A camera housing needs a front ring that holds its window and can be unscrewed. Per robot, one holds glass and one germanium: 100 a year.

Zero is the mouth of the housing tube, 114 mm outside, with depths going in:

- The tube has a thread of 106 × 1.5 mm from 12.4 to 27.4 mm deep. A plain bore above it, 106.4 mm wide and opening to 108 mm toward the mouth, seats a 2.5 mm O-ring. An M4 lock screw points inward at 4 mm.
- Window: 80 mm across, 10 mm thick, cemented in. From behind, a brass ring, M84 × 1.5 and 8 mm long, backs it on a cushion that is 1 mm thick when squeezed.
- The camera needs 60 mm of clear view.
- A guard may sit on the front face. It wants at least 6 mm of air before the window.

Tested at 10 bar, in water and dust.

Pressure pushes the window outward with 5.0 kN, so it belongs behind a solid lip, with the screwed ring only as its backing. The lip is 8 mm thick, which is also the air gap for a guard. It opens 68 mm and overlaps the window's edge by 6 mm.

The part is turned from 304. Both threads, the O-ring groove and the window's seat are cut in one chucking, so they run true to each other.

- **Spigot, from the shoulder in:** 9 mm of plain land for the lock screw, the O-ring, then 14 mm of thread. The thread is the flameproof joint, with eight full turns where five are asked. The O-ring lies outside it.
- **Seat:** 82.5 mm, which leaves 1.25 mm of cement round the window.
- **Outside:** 114 mm, flush with the tube. A 5 mm hole, 4 mm deep, takes a hook spanner, since a smooth ring with wet dust in its thread won't turn by hand.

CAD program (CadQuery, mm):

```python
"""Pod bezel. Z = 0 is the mouth of the tube and Z points out of it, so depths are negative."""

import cadquery as cq

FINE_PITCH = 1.5  # of both threads
GROOVE_W = 3.4
GROOVE_DEPTH = 2
LID_LAND = 9
LID_SEAL = GROOVE_W
LID_THREAD = 14
LID_NECK, LID_END = LID_LAND + LID_SEAL, LID_LAND + LID_SEAL + LID_THREAD
SPANNER_HOLE = (5, 4)
POD_D = 114
POD_THREAD = 106
BEZEL_L = 22
BEZEL_LIP = 8
GLASS_D = 80
GLASS_T = 10
GLASS_AT = BEZEL_L - BEZEL_LIP - GLASS_T
CUSHION_SEATED = 1
RETAINER_L = 8
RETAINER_OVER = 4


def turned(*corners):
    """Revolves a half section about Z. A corner is (diameter, z)."""
    return (
        cq.Workplane("XZ")
        .polyline([(d / 2, z) for d, z in corners])
        .close()
        .revolve(360, (0, 0, 0), (0, 1, 0))
    )


def lid_spigot(thread):
    """Corners of a screwed lid from its shoulder down: the lock screw's land, then the O-ring in the thread's relief."""
    land, root = thread + 0.2, thread + 0.4 - 2 * GROOVE_DEPTH
    return [
        (land, 0),
        (land, -LID_LAND),
        (root, -LID_LAND),
        (root, -LID_NECK),
        (thread, -LID_NECK),
        (thread, -LID_END + 1),
        (thread - 2, -LID_END),
    ]


RETAINER_AT = GLASS_AT - CUSHION_SEATED - RETAINER_L


def bezel(d, thread, glass):
    """A screwed ring. The window is cemented behind its lip, and a threaded retainer backs it."""
    lip, major, seat = BEZEL_L - BEZEL_LIP, glass + RETAINER_OVER, glass + RETAINER_OVER - FINE_PITCH
    ring = turned(
        (glass - 12, BEZEL_L - 3),
        (glass - 12 + 6, BEZEL_L),
        (d - 4, BEZEL_L),
        (d, BEZEL_L - 2),
        (d, 0.5),
        (d - 1, 0),
        *lid_spigot(thread),
        (thread - 11, -LID_END),
        (thread - 11, RETAINER_AT - 1),
        (major, RETAINER_AT - 1),
        (major, GLASS_AT),
        (seat, GLASS_AT),
        (seat, lip),
        (glass - 12, lip),
    )
    spanner_hole = (
        cq.Workplane("XZ", origin=(0, -d / 2, BEZEL_L / 2))
        .workplane(offset=1)
        .circle(SPANNER_HOLE[0] / 2)
        .extrude(-(SPANNER_HOLE[1] + 1))
    )
    return ring.cut(spanner_hole)


result = bezel(POD_D, POD_THREAD, GLASS_D)
```
